Inside a pipette's handle, a straight bar carries the thumb's push from the ejector button down to a small foot. Peak load is 50 N in compression. The return spring pulls back with about 5 N.

Heights are from the seat of the foot. The foot is held from below by an M1.6 x 5 screw through its 2 mm floor. It presses on a ring about 4.6 mm to one side of the bar, so the push is off centre. The button is pressed on permanently: its hole starts at 82.75 and ends at 113. Only the last 8 mm of the hole grip the bar, 0.06 mm under your diameter; below that it is clear. Two plastic plates guide the bar at 22 to 24 and 54.5 to 57, and their holes will suit your diameter. The return spring surrounds the bar and has a 3.5 mm bore. Travel is 7.5 mm. The yearly need is 20,000.

Bending decides the diameter more than buckling does. With the foot 4.6 mm off centre, 50 N gives 230 N mm. In a 3 mm bar, at the end weakened by the M1.6 hole, that is about 94 MPa if the guides take none of it. A 2 mm bar would see over 290 MPa even unbored, and the screw hole would leave it only a 0.2 mm wall. Three millimetres also passes through the spring with 0.25 mm all round.

As a pin-ended strut 113 mm long it buckles at about 590 N, far above the load.

Stainless 303 is bought as bright bar and machines freely, so the outside stays as drawn and only the ends are worked. The lower end is drilled 5.2 mm and tapped 4 mm deep for the 3 mm of screw that enters. Both ends have 0.2 mm chamfers. The top 8 mm are knurled for the press into the button.

The part in build123d (millimetres):

```python
"""Push bar. Its top 8 mm are knurled (not modelled) and pressed home into the button; the foot is screwed to its lower end."""

from build123d import *

ON_BASE = (Align.CENTER, Align.CENTER, Align.MIN)
pushbar_d = 3
pushbar_len = 113
pushbar_chamfer = 0.2
foot_screw = 1.6
foot_pitch = 0.35
foot_tap = 4
foot_drill = 5.2


def revolved(*corners, arc=360, mode=Mode.ADD):
    """Revolves an outline of (diameter, height) corners about Z; an arc of -180 is the front half."""
    with BuildSketch(Plane.XZ) as outline:
        Polygon(*[(d / 2, z) for d, z in corners], align=None)
    return revolve(outline.sketch, Axis.Z, arc, mode=mode)


core = foot_screw - foot_pitch
with BuildPart() as bar:
    Cylinder(pushbar_d / 2, pushbar_len, align=ON_BASE)
    chamfer(bar.edges().filter_by(GeomType.CIRCLE), pushbar_chamfer)
    revolved((0, 0), (foot_screw, 0), (foot_screw, foot_tap), (core, foot_tap), (core, foot_drill - 0.3 * core), (0, foot_drill), mode=Mode.SUBTRACT)

result = bar.part
```
